Between a turntable's spindle, its gear wheel and its disc sits one hub, which passes on 0.55 N m and carries the disc with a 1 kg sample. Heights count from the spindle's shoulder, where the hub stands: the spindle is 9.97 mm thick and ends at 21, with a flat 4.3 mm from its axis between 8 and 16; the wheel fills 0 to 8 and the disc 16 to 24, each with a 16 mm bore and three countersunk M4 holes on a 30 mm circle, the disc's at 0°, 120° and 240° and the wheel's at 60°, 180° and 300°. The wheel's upper half is a loose ring with a 38 mm bore, which the hub must keep from lifting; nothing may stand above the disc, the room is dry, and we need one a year.

Wheel and disc must run true to the spindle, so I turn the hub from 6061 bar and ream its 10 mm bore. Pilots of 15.95 mm below and above the flange centre the two. The upper one is 7 mm high and ends 1 mm under the disc's top.

The flange fills the 8 mm between wheel and disc. At 42 mm across it reaches over the loose ring and holds it down. Six M4 holes go through it, three for each neighbour, alternating every 60°. An M4 × 14 screw passes 8 mm of plastic and finds 6 mm of thread. The peak puts only 0.55 / 0.015 / 3 = 12 N on each.

An M4 set screw locks the hub on the spindle's flat. Its hole runs through the middle of the flange at 30°, halfway between two screws, with 3.5 mm of metal on each side.

The part in CadQuery (millimetres):

```python
"""Hub."""

import math
import cadquery as cq

LEAD_IN = 0.5  # chamfer on the pilots' ends and the flange's rims
SLIP = 0.05  # play of a sliding fit, taken off the shaft
WHEEL_T = 8
HUB_D, HUB_T, PILOT_D, PILOT_H, HUB_PCD, HUB_SCREW_TURN = 42, 8, 16, 7, 30, 30
SPINDLE_D = 10


def polar(radius, angle):
    return radius * math.cos(math.radians(angle)), radius * math.sin(math.radians(angle))


def turned(outline):
    """A half section of (radius, z) points, revolved about Z."""
    return cq.Workplane("XZ").polyline(outline).close().revolve(360, (0, 0, 0), (0, 1, 0))


DISC_HOLES = [polar(HUB_PCD / 2, a) for a in (0, 120, 240)]
WHEEL_HOLES = [polar(HUB_PCD / 2, a) for a in (60, 180, 300)]

r, pilot, R, top = SPINDLE_D / 2, (PILOT_D - SLIP) / 2, HUB_D / 2, WHEEL_T + HUB_T + PILOT_H
hub = turned([(r + 0.3, 0), (pilot - LEAD_IN, 0), (pilot, LEAD_IN), (pilot, WHEEL_T), (R - LEAD_IN, WHEEL_T), (R, WHEEL_T + LEAD_IN),
              (R, WHEEL_T + HUB_T - LEAD_IN), (R - LEAD_IN, WHEEL_T + HUB_T), (pilot, WHEEL_T + HUB_T), (pilot, top - LEAD_IN),
              (pilot - LEAD_IN, top), (r, top), (r, 0.3)])
holes = cq.Workplane("XY").pushPoints(DISC_HOLES + WHEEL_HOLES).circle(4 / 2).extrude(top)
screw = (
    cq.Workplane("YZ", origin=(0, 0, WHEEL_T + HUB_T / 2))
    .circle(4 / 2)
    .extrude(HUB_D)
    .rotate((0, 0, 0), (0, 0, 1), HUB_SCREW_TURN)
)

result = hub.cut(holes).cut(screw)
```
